The parachute bay's cover rests on a fixed seat and has to fly off freely when the unit fires. Datum: the cover's plane at its front edge, distances measured aft.

The wing's trailing edge ends 2 mm ahead of the datum. The parachute barrel, 105 mm in diameter, stands with its axis 61 mm aft; the skin's inside there is about 87 mm from the centre line. Cords leave forward, under the cover's front edge. A 4 mm frame crosses 125 mm aft and supports the seat from below. The cover ends 270 mm aft, where the fixed skin closes over the top. Along both sides the fixed skin comes up to the cover's plane.

The cover carries four 8 mm magnets, 60 mm aft at ±71.5 mm and 240 mm aft at ±22 mm, which need partners. Suction in flight is about 12 N; a pair holds 17 N. 60 a year.

The barrel's front edge is only 8.5 mm behind the datum and the wing is just ahead of it. There is no room for a cross-piece, and one would lie in the cords' way. So the seat is a horseshoe, open at the front.

I laser-cut it from 3 mm birch plywood. It starts 6 mm aft and runs to 278 mm, 8 mm past the cover's end. The fixed skin's crown is about 19 mm above it there, so the bond is at the outer edge, which follows the skin's inside along both sides. The skin spreads downward, so the square-cut edge meets it only at the top, and a fillet of thickened epoxy fills the wedge below. The side arms are 22 mm wide, enough to hold the magnets at ±71.5 mm, and leave about 13 mm beside the barrel. The opening ends 215 mm aft, and the solid 63 mm behind it ties the arms together and holds the rear magnets.

The magnets are glued into four 8.3 mm holes. Four pairs give 68 N against 12 N of suction, with no latch that could hold the cover back.

The part in build123d (millimetres):

```python
"""Cover sill. The horseshoe sill of the parachute bay (fixed), or the frame in the cover that lies on it.

X points forward from the cover's front edge, so places aft of it are negative.
The sill is drawn upward from z = 0; in the aircraft it lies 3 lower, with its top in the cover's plane.
"""

import math
from bisect import bisect
from build123d import *

BOND = 0.15
PLY = 3
FUSELAGE = ((-600, 45, 426, 466, 508, 2.1, 2.2), (-560, 53, 412, 465, 513, 2.2, 2.3), (-400, 94, 349, 465, 535, 2.6, 2.5),
            (-200, 140, 305, 472, 541, 3.4, 2.6), (0, 165, 297, 475, 552, 3.5, 2.6), (200, 173, 295, 472, 563, 3.5, 2.6),
            (400, 168, 290, 450, 559, 3.3, 2.6), (550, 152, 290, 426, 543, 2.9, 2.6), (680, 118, 307, 405, 503, 2.6, 2.6),
            (770, 68, 340, 389, 449, 2.4, 2.5), (810, 27, 364, 382, 409, 2.2, 2.3), (822, 7, 374, 380, 387, 2.0, 2.0))
SHELL_WALL, CHINE_CREASE, RIM_DRAFT = 1.5, 0.14, 0.04
COVER_AT, COVER_SLOPE, COVER_LENGTH = (-197, 0, 525), -4, 270
HATCH_GAP = 1
SILL_WIDTH = 14
COVER_WINDOW = 215
MAGNET_D = 8
COVER_MAGNETS = ((-240, 22), (-240, -22), (-60, 71.5), (-60, -71.5))


def between(pairs, at):
    """The value at a place on a list of (place, value) pairs with rising places."""
    k = min(max(bisect([p for p, _ in pairs], at), 1), len(pairs) - 1)
    (a, u), (b, v) = pairs[k - 1], pairs[k]
    return u + (v - u) * (at - a) / (b - a)


def faired(rows, x):
    """The row at x and its slopes, on curves that pass through the rows without overshoot."""
    rates = [[(v - u) / (b[0] - a[0]) for u, v in zip(a, b)] for a, b in zip(rows, rows[1:])]
    slopes = [rates[0], *([2 * p * q / (p + q) if p * q > 0 else 0 for p, q in zip(a, b)] for a, b in zip(rates, rates[1:])), rates[-1]]
    k = min(max(bisect([r[0] for r in rows], x), 1), len(rows) - 1) - 1
    h = rows[k + 1][0] - rows[k][0]
    t = (x - rows[k][0]) / h
    ends = list(zip(rows[k], rows[k + 1], slopes[k], slopes[k + 1]))
    row = [(1 + 2 * t) * (1 - t) ** 2 * a + t * (1 - t) ** 2 * h * p + t * t * (3 - 2 * t) * b + t * t * (t - 1) * h * q for a, b, p, q in ends]
    rate = [6 * t * (1 - t) * (b - a) / h + (1 - t) * (1 - 3 * t) * p + t * (3 * t - 2) * q for a, b, p, q in ends]
    return row, rate


def row_at(rows, x, inset=0.0):
    """A streamlined body's section at x; inset moves it inward."""
    row, rate = faired(rows, x)
    for i, way in ((1, -1), (2, 1), (4, -1)):
        row[i] += way * inset * math.hypot(1, rate[i])
    return row


def quarter(row, upper, t, crease):
    """(y, z) on a section, from the chine (t = 0) to the top or the keel (t = 1)."""
    _, half, keel, chine, top, below, above = row
    high, n = (top - chine, above) if upper else (keel - chine, below)
    c, s = abs(math.cos(t * math.pi / 2)), abs(math.sin(t * math.pi / 2))
    c, s = (v * (c ** n + s ** n) ** (-1 / n) for v in (c, s))
    return c * (half - crease * abs(high) * s), chine + s * (high - math.copysign(RIM_DRAFT * half * c, high))


def breadth(x, z, inset=0.0):
    """Half the fuselage's width at x, z."""
    row = row_at(FUSELAGE, x, inset)
    outline = [quarter(row, k > 0, abs(k) / 80, CHINE_CREASE) for k in range(-80, 81)]
    return between([(b, a) for a, b in outline], z)


COVER = Pos(COVER_AT) * Rot(0, COVER_SLOPE, 0)


def spot(place, *point):
    return tuple((place * Pos(*point)).position)


def deck_plan(place, x0, x1, z, margin=0.0):
    """The fuselage's inside in plan, at height z above a hatch's plane, narrower by margin."""
    xs = [x0 + (x1 - x0) * (1 - (1 - k / 12) ** 1.5) for k in range(13)]
    half = [breadth(*spot(place, x, 0, z)[::2], SHELL_WALL + BOND) - margin for x in xs]
    left, right = (Edge.make_spline([Vector(x, side * y) for x, y in zip(xs, half)]) for side in (1, -1))
    return Face(Wire([left, right, Edge.make_line(left @ 0, right @ 0), Edge.make_line(left @ 1, right @ 1)]))


fixed = True

with BuildPart() as rim:
    with BuildSketch():
        add(deck_plan(COVER, -6, -COVER_LENGTH - 8, 0, -BOND / 2) if fixed else deck_plan(COVER, -6, 16 - COVER_LENGTH, HATCH_GAP + PLY))
        add(deck_plan(COVER, 0, -COVER_WINDOW, 0, SILL_WIDTH + 8), mode=Mode.SUBTRACT)
        with Locations(*COVER_MAGNETS):
            Circle(MAGNET_D / 2 + BOND, mode=Mode.SUBTRACT)
    extrude(amount=PLY)

result = rim.part
```
